Under a spraying drone, a bar of 10 × 1 mm round steel tube carries a 3 mm pump plate, and this piece is the lower half of each of the two clamps between them. The bar is hardened and may not be drilled; above it, with the bar's axis as datum, lies a cap whose ears reach 4 mm up, and M4 × 25 bolts 11 mm either side of the bar come down through it and must hold both the clamp and, with nuts below, the plate. The plate with its pump weighs about 0.5 kg, centred some 65 mm to one side of the bar, and a hard landing multiplies that by 25, so each clamp must resist turning on the bar with about 4 N m; it works in the wet, and 600 are wanted a year.

Only friction can hold on an undrilled bar, so the two halves must squeeze it before they touch. The block stops 0.4 mm short of the bar's middle for that.

Its outline is the same all through, which lets a laser cut it from 12 mm plate of 6061-T6; only two holes remain to be drilled and tapped. It is 30 mm wide and reaches 8 mm below the bar's axis, with 3 mm of metal under the bar.

Both holes are threaded M4. The bolts first clamp the bar, then stand out below as studs, onto which the plate is offered and nutted. The plate can come off for service while the clamp stays tight.

With 2 kN in each bolt and a friction of 0.2, one clamp resists about 0.2 × 2 × 4,000 N × 5 mm = 8 N m, twice what the landing asks. Painted bars should be tried for slip.

The model, in CadQuery:

```python
"""Bar block. The bar's axis is the z axis; +y points down, to the pump plate."""

import cadquery as cq

CLAMP_GAP = 0.4
BAR_D = 10
GRIP_W = 30
GRIP_T = 12
GRIP_H = 8
GRIP_SCREW = 11


def clamp_half(d, width, height, thick):
    """The tube runs along z, the back lies at y = height."""
    tube = cq.Workplane("XY").circle(d / 2).extrude(thick, both=True)
    return (
        cq.Workplane("XY")
        .center(0, (CLAMP_GAP + height) / 2)
        .rect(width, height - CLAMP_GAP)
        .extrude(thick / 2, both=True)
        .edges("|Z")
        .fillet(1)
        .cut(tube)
    )


screws = (
    cq.Workplane("XZ")
    .pushPoints([(-GRIP_SCREW, 0), (GRIP_SCREW, 0)])
    .circle(4 / 2)
    .extrude(-GRIP_H)
)

result = clamp_half(BAR_D, GRIP_W, GRIP_H, GRIP_T).cut(screws)
```
